In a spring-applied holding brake, six springs press a friction disc with 768 N against a fixed plate. Design that plate. Take the rubbing face as z = 0, with z pointing away from the disc.

The disc is 85 across. Three posts, 7.85 across with M4 threads behind them, meet the plate's rubbing side on radius 47.5 at 90, 210 and 330°. They must hold it flat and take its share of the torque, about 9 N m. When the motor is assembled, a splined hub 47.9 across passes through the middle. A tube with the brake's leads runs past the outside: 2.8 across, at radius 57.4 and 30°. The motor's winding begins at z 8.5, and the screw heads need room before it. The face must stay free of rust in a closed, dry housing at up to about 100 °C. 12,000 a year.

Friction torque grows with radius, so the bore is 68 rather than just wide enough for the hub. The disc then rubs between radii 34 and 42.5, at a mean of 38.4. Pressure is still only 768 N on 2,040 mm², or 0.38 MPa.

The outside is 109. That surrounds the screw holes with metal and leaves 1.5 mm to the tube. Three holes of 4.5 on radius 47.5 take M4 screws into the posts, which clamp the plate outside the rubbing track.

A flat ring with holes is blanked from 4 mm S235 strip and ground on both faces to 3.8, since blanking alone leaves it neither flat nor smooth enough to rub on. Nickel plating keeps rust off. With low button heads of 2.2 behind it, 2.5 mm remain to the winding.

The part in CadQuery (millimetres):

```python
"""Brake plate."""

import math
import cadquery as cq

CLEARANCE = {3: 3.4, 4: 4.5, 5: 5.5}
POST_R = 47.5
PLATE_T = 3.8
PLATE_D = 109
PLATE_BORE = 68


def polar(radius, angle):
    return radius * math.cos(math.radians(angle)), radius * math.sin(math.radians(angle))


POST_ANGLES = (90, 210, 330)
POSTS = [polar(POST_R, a) for a in POST_ANGLES]

plate = (
    cq.Workplane("XY")
    .circle(PLATE_D / 2)
    .circle(PLATE_BORE / 2)
    .pushPoints(POSTS)
    .circle(CLEARANCE[4] / 2)
    .extrude(PLATE_T)
)

result = plate
```
